- Clamps the front of a transformer's upper yoke, holds the coils down and passes on the lifting force.
- Datum: x from the middle limb, z from the yoke's centre line. The bearing plane against boards and tie plates is 140 in front of the core's middle (mm).
- Tie plates at x 0, ±450, z 0: M10 studs, in steel spacers 35 across; they also hold the HV posts.
- Clamp rods M16 at (±551, 27) and (±571, −27), 12.5 kN each, in spacers 25 across.
- Yoke bolts M12 at (±225, 10), 19 kN each, in steel bosses 79.5 across centred on z 0.
- Six jacks push up with 4 kN each at x ±112.2, ±337.8 and ±562.2, 170 in front of the core's middle, through bushes for an 18 hole. The blocks under them top out at z −80.
- Lifting lugs on top at x ±280, 14 kN each.
- Indoors; 300 a year.

The beam is bent two ways, by the clamp bolts and by lugs and jacks, so a closed section suits it. It is S235 tube 110 × 60 × 5, sawn to 1350 and drilled.

- **Lifting:** a lug pulls between tie plates 450 apart. As a simple span that gives 14,000 × 280 × 170 / 450 = 1.48 million N mm, and 1,480,000 / 42,800 = 35 MPa. The jacks add about 10.
- **Rod holes 25.25** go through both walls, so the spacers carry the nuts' force and the tube isn't crushed.
- **Tie holes** are 35.5 in the inner wall for the spacer, but only 11 in the outer one, which the spacer's end backs up.
- **Boss holes 80** are in the inner wall only. With their bevel they take 86 of the 94 mm flat between the tube's corners.
- **Bevels of 3** round the inner wall's holes hold the weld, which is ground flush so that the face bears evenly.
- **Six 18 mm holes** underneath, on the tube's centre line, take the jack bushes.

The part in OpenSCAD (millimetres):

```openscad
// Upper front beam. y = 0 is the tube's middle, 170 in front of the core's; the bearing plane is y = 30.

$fn = 96;

PITCH = 450;
PHASES = [-PITCH, 0, PITCH];
CORE_Y = 260 / 2;
BEAM_L = 1350;
BEAM_H = 110;
BEAM_W = 60;
BEAM_R = 8;
BEAM_T = 5;
TIE_T = 8;
TIE_STRIP_T = 2;
BEAM_IN = CORE_Y + TIE_STRIP_T + TIE_T;
BEAM_Y = BEAM_IN + BEAM_W / 2;
CLAMP_RODS = [for (side = [-1, 1], p = [[551, 27], [571, -27]]) [side * p[0], p[1]]];
// round what is let into a beam's inner wall; the seam fills the bevel and is ground flush
ROOT_GAP = 0.5;
WELD_BEVEL = 3;
SPACER_HOLE = 25.25;
TIE_SPACER_D = 35;
WINDOWS_X = [-PITCH / 2, PITCH / 2];
YOKE_BOSS_HOLE = 80;
FRONT_C = -45;
BLOCK_SEAT_R = 168;  // from the centre of a coil's front round to its jack studs, on the beam's centre line
BUSH_HOLE = 18;
FRONT_BLOCK_A = asin((BEAM_Y + FRONT_C) / BLOCK_SEAT_R);
TIE_BOLT_HOLE = 11;  // clearance for M10

// Turns that point z along a face's normal
DOWN = [180, 0, 0];
REAR = [-90, 0, 0];
FRONT = [90, 0, 0];

eps = 0.01;

// Where the six blocks of one side meet their beam.
function seats_x(angle) =
    [for (x = PHASES, side = [-1, 1]) x + side * BLOCK_SEAT_R * cos(angle)];

module rounded_rectangle(w, h, r) {
    offset(r = r)
        square([w - 2 * r, h - 2 * r], center = true);
}

// Holes into a face that looks along way, with an optional bevel at the mouth.
module drill(points, way, d, depth, bevel = 0) {
    for (p = points)
        translate(p)
            rotate(way) {
                translate([0, 0, -depth - eps])
                    cylinder(d = d, h = depth + 2 * eps);
                if (bevel > 0)
                    translate([0, 0, -bevel - eps])
                        cylinder(r1 = d / 2 - eps, r2 = d / 2 + bevel + eps, h = bevel + 2 * eps);
            }
}

// The tube with its holes for spacers, bosses and tie bolts.
module beam() {
    difference() {
        rotate([90, 0, 90])
            linear_extrude(height = BEAM_L, center = true)
                difference() {
                    rounded_rectangle(BEAM_W, BEAM_H, BEAM_R);
                    rounded_rectangle(BEAM_W - 2 * BEAM_T, BEAM_H - 2 * BEAM_T, BEAM_R - BEAM_T);
                }
        drill([for (p = CLAMP_RODS) [p[0], BEAM_W / 2, p[1]]], REAR, SPACER_HOLE, BEAM_W, WELD_BEVEL);
        // tie spacers and their bolts
        drill([for (x = PHASES) [x, BEAM_W / 2, 0]], REAR, TIE_SPACER_D + ROOT_GAP, BEAM_T, WELD_BEVEL);
        drill([for (x = PHASES) [x, -BEAM_W / 2, 0]], FRONT, TIE_BOLT_HOLE, BEAM_T);
        drill([for (x = WINDOWS_X) [x, BEAM_W / 2, 0]], REAR, YOKE_BOSS_HOLE, BEAM_T, WELD_BEVEL);
    }
}

difference() {
    beam();
    drill([for (x = seats_x(FRONT_BLOCK_A)) [x, 0, -BEAM_H / 2]], DOWN, BUSH_HOLE, BEAM_T);  // jack bushes
}
```
